A tailstock block on a tool grinder slides along a 60° dovetail and is clamped from the front by a claw, of which we need 150 a year. Measured back from the block's front face and up from its underside, the dovetail's front flank runs from 19.6 mm back at zero height to 15.5 mm back at 7.1 mm; the claw's pocket is 45 mm wide and 20 mm deep, a ledge 33 mm up runs on to a wall 24 mm back, and a housing closes the space 38 mm up. An M10 stud stands out of the pocket's floor 26 mm up, and its nut, at 25 Nm or about 12.5 kN, must pull the block down and its rear flank tight, while one turn back must free the block without the claw dropping, all in grinding dust.

The nut only pushes backwards, yet the block must also go down. So the toe slopes at 60° and wedges under the dovetail's flank, while the heel hangs on the ledge and drags the block down with it. The heel also bears on the wall at 24 mm, so the stud is pulled and not bent.

The claw is 44 mm wide for the 45 mm pocket. Its toe starts 1.5 mm up, clear of the sliding face, and its top at 37 mm stays 1 mm under the housing. The 7 mm radius below the heel ends 0.5 mm short of the ledge's edge.

The body is 12.5 mm thick, with an 11 mm stud hole. If half the pull reached the toe, which is on the safe side, bending at the hole would be 6,250 × 21 / (33 × 12.5² / 6) = 153 MPa. Toughened 42CrMo4 has ample reserve for an overtightened nut. The outline is open on all sides, so I mill it from flat bar, then blacken it.

CAD program (CadQuery, mm):

```python
"""Upper claw."""

from math import radians, tan
import cadquery as cq

CLEAR = {4: 4.5, 5: 5.5, 6: 6.6, 8: 9, 10: 11, 12: 13.5}
BLOCK_W = 110
DOVE_W, DOVE_H, DOVE_ANGLE = 80, 8, 60  # the grinder table's dovetail
DOVE_SLOPE = 1 / tan(radians(DOVE_ANGLE))
DOVE_NECK = DOVE_W / 2 - DOVE_H * DOVE_SLOPE
POCKET_DEPTH = 20
HEEL_DEPTH = 24
UPPER_LEDGE = 33
UPPER_STUD_Z = 26
CLAW_W, CLAW_LIFT = 44, 1.5
CLAW_T, CLAW_FILLET, TOE_LAND = 12.5, 7, 1
UPPER_CLAW_H, UPPER_CLAW_R = 37, 1


def near(y, z):
    return cq.selectors.NearestToPointSelector((0, y, z))


def claw(height, radius, ledge):
    """The toe lies under the dovetail's flank; the heel hangs on the ledge, so that the stud is only pulled."""
    root = BLOCK_W / 2 - DOVE_NECK
    toe = root - (CLAW_LIFT + TOE_LAND) * DOVE_SLOPE
    throat = (CLAW_T, (root - CLAW_T) / DOVE_SLOPE), (CLAW_T, ledge)
    return (
        cq.Workplane("YZ")
        .polyline([(0, CLAW_LIFT), (toe, CLAW_LIFT), (toe, CLAW_LIFT + TOE_LAND), *throat,
                   (HEEL_DEPTH, ledge), (HEEL_DEPTH, height), (0, height)])
        .close()
        .extrude(CLAW_W / 2, both=True)
        .edges(near(*throat[0]) + near(*throat[1]))
        .fillet(CLAW_FILLET)
        .edges(near(0, height))
        .fillet(radius)
    )


height = UPPER_CLAW_H
radius = UPPER_CLAW_R
ledge = UPPER_LEDGE
stud_z = UPPER_STUD_Z

stud_hole = (
    cq.Workplane("XZ", origin=(0, 0, stud_z))
    .circle(CLEAR[10] / 2)
    .extrude(-POCKET_DEPTH)
)

result = claw(height, radius, ledge).cut(stud_hole)
```
